This upright piece links a walking robot's ankle servo to the top of its leg, and 6,000 are needed a year. Heights count from the ankle axis: the servo's one-arm horn lies against the front face pointing up, its 7 mm hub reaching 3 mm back through the piece, with pilot holes for 1.2 x 5 mm tapping screws every 2 mm from 5 to 17 mm above the axis; the leg's top plate, 3 mm thick and 20 mm wide, has its underside at 29.5 mm, with a notch 4.6 mm deep and 3.4 mm wide in each side edge and an M3 x 10 screw coming down midway. The servo stalls at 0.18 N m about the axis, and below, a sole rocks to and fro with its top 18 mm from the axis.

The hub's 3 mm reach suits 3 mm sheet, so I take acrylic of that thickness and cut it by laser. A 7.25 mm hole passes the hub, and the horn lies flat on the front.

One tapping screw from behind, 13 mm above the axis, stops the horn from turning in its hole. It sees 0.18 / 0.013 = 14 N at stall. Its hole in the plate is 1.3 mm, so the thread bites only in the horn.

The lower end is round, with a 10 mm radius about the axis, and stays 8 mm from the sole at any angle. At the top a 4.5 mm tab at each corner fits a notch. The M3 screw draws on a nut in a cross-shaped slot between them. The top plate bears on the shoulder up to 5.4 mm from the screw, so at stall the screw has to hold 0.18 / 0.0054 = 33 N. Its channel ends 21.7 mm above the axis, clear of the horn.

CAD program (CadQuery, mm):

```python
"""Front leg plate."""

import cadquery as cq

T, SHEET_TOL = 3, 0.3                   # extruded acrylic sheet, 2.7 to 3.3 by ISO 7823-2
LEAD_IN = 0.4                           # chamfer on the tabs
M3_HOLE = 3.2
M12_HOLE = 1.3
JOINT_SCREW, POCKET_W, POCKET_H = 10, 5.7, 2.7         # T-slot for an M3 screw and an ISO 4032 nut, drawn to 0.1 N m
CHANNEL_DEPTH = JOINT_SCREW - (T - SHEET_TOL) + 0.5    # the screw's tip stays clear with the thinnest sheet
LEG_NECK = 2
HUB_HOLE = 7.25
HORN_HOLES = [5, 7, 9, 11, 13, 15, 17]
HORN_SCREW_R = HORN_HOLES[4]
LEG_W = 20
LEG_H = 29.5
LEG_TAB = 4.5


def t_slot(neck):
    """Screw channel and nut pocket, from a shoulder on y = 0 into -y."""
    channel = cq.Workplane("XY").box(M3_HOLE, 2 * CHANNEL_DEPTH, 2 * T)
    pocket = (
        cq.Workplane("XY")
        .center(0, -neck - POCKET_H / 2)
        .box(POCKET_W, POCKET_H, 2 * T)
    )
    return channel.union(pocket)


def tabs(offset, width):
    """Two tabs on a shoulder on y = 0, with lead-ins."""
    tab = (
        cq.Workplane("XY")
        .box(width, T, T)
        .edges("|Z and >Y")
        .chamfer(LEAD_IN)
        .translate((offset, T / 2, 0))
    )
    return tab.union(tab.translate((-2 * offset, 0, 0)))


def leg_plate():
    """Round below; a tab at each upper corner and a T-slot between them."""
    return (
        cq.Workplane("XY")
        .moveTo(-LEG_W / 2, 0)
        .threePointArc((0, -LEG_W / 2), (LEG_W / 2, 0))
        .lineTo(LEG_W / 2, LEG_H)
        .lineTo(-LEG_W / 2, LEG_H)
        .close()
        .extrude(T / 2, both=True)
        .union(tabs((LEG_W - LEG_TAB) / 2, LEG_TAB).translate((0, LEG_H, 0)))
        .cut(t_slot(LEG_NECK).translate((0, LEG_H, 0)))
    )


result = (
    leg_plate()
    .faces(">Z")
    .workplane(origin=(0, 0, 0))
    .hole(HUB_HOLE)
    .moveTo(0, HORN_SCREW_R)
    .hole(M12_HOLE)
)
```
